At the rear of a 65 mm motor, a lid is needed that protects the electronics, lets the cable out through a bought M16 × 1.5 gland, and comes off for service. Measured rearward from the housing's end face, the housing has a 60 mm mouth 5 mm deep and M4 threads at ±27.8, ±19.4 mm for pan-head screws with 7.8 mm heads; a 52 mm circuit board ends at 8.7 mm, its plugs at 16 mm and the wire loops at 21 mm, and the gland, with 6 mm of thread, sits 13 mm below the axis. The joint must keep out dust at 80 °C, everything must stay inside a 72 mm square, and the yearly number is 20,000.

A thin cup with a rim and an inside boss is a plain die casting: A380, with the spigot turned, and the gland's thread and the screw holes cut afterwards. The cup is 59 mm across. The screws lie 33.9 mm from the axis, so their heads reach in to 30.0 mm, and the cup's 29.5 mm radius just clears them.

Inside, the bore starts at 55 mm and narrows by 2° a side, which still leaves 1 mm round the board. The outside has the same draft, so the wall stays at 2.4 mm. The floor's inner face lies at 23 mm, 2 mm behind the wire loops.

A 2.5 mm floor would give the gland less than two turns of thread. An inside boss makes it 6 mm, four turns. The boss ends at 19.5 mm, and the wire loops that reach 21 mm pass beside it. The 4.5 mm spigot has a groove for a 1.5 mm O-ring. As a greased ring can stick, two opposite sides of the rim each have a notch 8 mm wide and 1.5 mm deep for a screwdriver.

CAD program (FreeCAD, mm):

```python
"""Cover. Rim, spigot and a cup over the electronics, tapped M16 x 1.5 for the gland."""

import math
import FreeCAD as App
import Part
from FreeCAD import Vector

FRAME = 65  # flange and cover, across flats
TOP_FLAT = 23.5
FACET_ANGLE = 27
CORNER_R = 5
RIDGE_R = 3  # where a facet meets the top or bottom flat
PLATE_T = 6.5  # flange plate and cover rim
HOUSING_L = 125
BODY_L = 157  # with the cover's cup
SCREW_X, SCREW_Y = 27.8, 19.4
SCREW_CLEAR = 4.5
PITCH = {3: 0.5, 4: 0.7, 5: 0.8, 16: 1.5}
TAP_DRILL = {d: round(d - p, 1) for d, p in PITCH.items()}
SINK = 0.25  # a countersink's width beyond its thread
LEAD_IN = 0.5
STOCK = 0.5  # on the machined faces of die castings
DRAFT_OUT, DRAFT_IN, CAST_R = 3, 3, 0.5
FACE_BREAK = 0.3
MOUTH_D, SPIGOT_PLAY = 60, 0.05
SEAL_GROOVE_D, SEAL_GROOVE_W, SEAL_LAND = 57.6, 2, 1
COVER_SPIGOT, COVER_BORE, CUP_D, COVER_FLOOR, COVER_EDGE_R, COVER_DRAFT = 4.5, 55, 59, 2.5, 3, 2
PRY_X, PRY_W, PRY_H = 30.7, 8, 1.5  # a notch for a screwdriver in each side of the rim
GLAND_D, GLAND_Y, GLAND_THREAD, GLAND_BOSS_D = 16, -13, 6, 21
COVER_AT = PLATE_T + HOUSING_L
COVER_H = BODY_L - COVER_AT
SPIGOT_D = MOUTH_D - SPIGOT_PLAY
CORNERS = [(sx * SCREW_X, sy * SCREW_Y) for sx, sy in ((1, 1), (-1, 1), (-1, -1), (1, -1))]


def tan(degrees):
    return math.tan(math.radians(degrees))


def turned(points):
    """A solid of revolution about the z axis, from (radius, z) points."""
    outline = [Vector(r, 0, z) for r, z in points]
    face = Part.Face(Part.makePolygon(outline + outline[:1]))
    return face.revolve(Vector(0, 0, 0), Vector(0, 0, 1), 360)


def frame_corners(across):
    """The frame's outline as (x, y, corner radius)."""
    half = across / 2
    flat = TOP_FLAT / 2 - (FRAME - across) / 2 * tan(FACET_ANGLE / 2)
    quarter = [(half, half - (half - flat) * tan(FACET_ANGLE), CORNER_R), (flat, half, RIDGE_R)]
    upper = quarter + [(-x, y, r) for x, y, r in reversed(quarter)]
    return upper + [(-x, -y, r) for x, y, r in upper]


def rounded(corners, z=0, inset=0):
    """A polygon from counterclockwise (x, y, corner radius) points, moved in by inset."""
    points = [Vector(x, y, z) for x, y, _ in corners]
    arcs = []
    for i, (_, _, r) in enumerate(corners):
        before = (points[i] - points[i - 1]).normalize()
        after = (points[(i + 1) % len(points)] - points[i]).normalize()
        n1, n2 = Vector(before.y, -before.x, 0), Vector(after.y, -after.x, 0)
        centre = points[i] - (n1 + n2) * (r / (1 + n1.dot(n2)))
        middle = (n1 + n2).normalize()
        arcs.append([centre + n * (r - inset) for n in (n1, middle, n2)])
    edges = []
    for i, arc in enumerate(arcs):
        edges.append(Part.LineSegment(arcs[i - 1][2], arc[0]).toShape())
        edges.append(Part.Arc(*arc).toShape())
    return Part.Wire(edges)


def drafted(corners, z, height, taper):
    """A rounded polygon raised from z, narrowing by the taper angle."""
    return Part.makeLoft([rounded(corners, z), rounded(corners, z + height, height * tan(taper))], True, True)


def edges_at(shape, z):
    return [e for e in shape.Edges if all(abs(p.z - z) < 0.001 for p in e.discretize(4))]


def spigot_line(shoulder, end):
    """A spigot with its O-ring groove and lead-in, from the shoulder to the end."""
    way, r = math.copysign(1, end - shoulder), SPIGOT_D / 2
    near, far = shoulder + way * SEAL_LAND, shoulder + way * (SEAL_LAND + SEAL_GROOVE_W)
    return [(r, shoulder), (r, near), (SEAL_GROOVE_D / 2, near), (SEAL_GROOVE_D / 2, far), (r, far), (r, end - way * LEAD_IN), (r - LEAD_IN, end)]


def pry_notches():
    notches = []
    half = PRY_W / 2
    for side in (1, -1):
        x = side * (PRY_X + half)
        corners = [(x + sx * half, sy * half, 1) for sx, sy in ((1, 1), (-1, 1), (-1, -1), (1, -1))]
        notches.append(drafted(corners, -STOCK, PRY_H + STOCK, 2 * DRAFT_IN))
    return notches


def cover_casting():
    """The cover as it leaves the die, parted at the front of its rim."""
    mouth_z, floor_z, spigot_r = -COVER_SPIGOT - STOCK, COVER_H - COVER_FLOOR, SPIGOT_D / 2 + STOCK
    casting = drafted(frame_corners(FRAME), -STOCK, PLATE_T + STOCK, DRAFT_OUT)
    casting = casting.makeChamfer(FACE_BREAK, edges_at(casting, PLATE_T))
    casting = casting.cut(pry_notches())

    cup_h = COVER_H - PLATE_T
    cup = Part.makeCone(CUP_D / 2, CUP_D / 2 - cup_h * tan(COVER_DRAFT), cup_h, Vector(0, 0, PLATE_T))
    casting = casting.fuse(cup).removeSplitter()
    casting = casting.makeFillet(COVER_EDGE_R, edges_at(casting, COVER_H))
    casting = casting.makeFillet(CAST_R, [e for e in edges_at(casting, PLATE_T) if len(e.Vertexes) == 1])

    spigot = Part.makeCone(spigot_r - COVER_SPIGOT * tan(DRAFT_OUT), spigot_r, COVER_SPIGOT, Vector(0, 0, mouth_z))
    casting = casting.fuse(spigot).removeSplitter()
    bore_h = floor_z - mouth_z
    bore = Part.makeCone(COVER_BORE / 2, COVER_BORE / 2 - bore_h * tan(COVER_DRAFT), bore_h, Vector(0, 0, mouth_z))
    casting = casting.cut(bore)

    # boss for the gland
    boss_h = GLAND_THREAD - COVER_FLOOR
    boss_r = GLAND_BOSS_D / 2
    boss = Part.makeCone(boss_r - boss_h * tan(2 * DRAFT_IN), boss_r, boss_h, Vector(0, GLAND_Y, floor_z - boss_h))
    casting = casting.fuse(boss).removeSplitter()
    casting = casting.makeFillet(1, edges_at(casting, floor_z))
    hole_r = TAP_DRILL[GLAND_D] / 2 - STOCK
    hole = Part.makeCone(hole_r - GLAND_THREAD * tan(DRAFT_IN), hole_r, GLAND_THREAD, Vector(0, GLAND_Y, COVER_H - GLAND_THREAD))
    return casting.cut(hole)


cover = cover_casting()
cover = cover.common(turned([(0, -COVER_SPIGOT), (0, BODY_L), (FRAME, BODY_L), (FRAME, 0), *spigot_line(0, -COVER_SPIGOT)]))
cover = cover.cut(Part.makeCylinder(GLAND_D / 2, GLAND_THREAD, Vector(0, GLAND_Y, COVER_H - GLAND_THREAD)))
cover = cover.cut(Part.makeCone(GLAND_D / 2, GLAND_D / 2 + SINK, SINK, Vector(0, GLAND_Y, COVER_H - SINK)))
cover = cover.cut([Part.makeCylinder(SCREW_CLEAR / 2, PLATE_T, Vector(x, y, 0)) for x, y in CORNERS])

result = cover.removeSplitter()
Part.show(result)
```
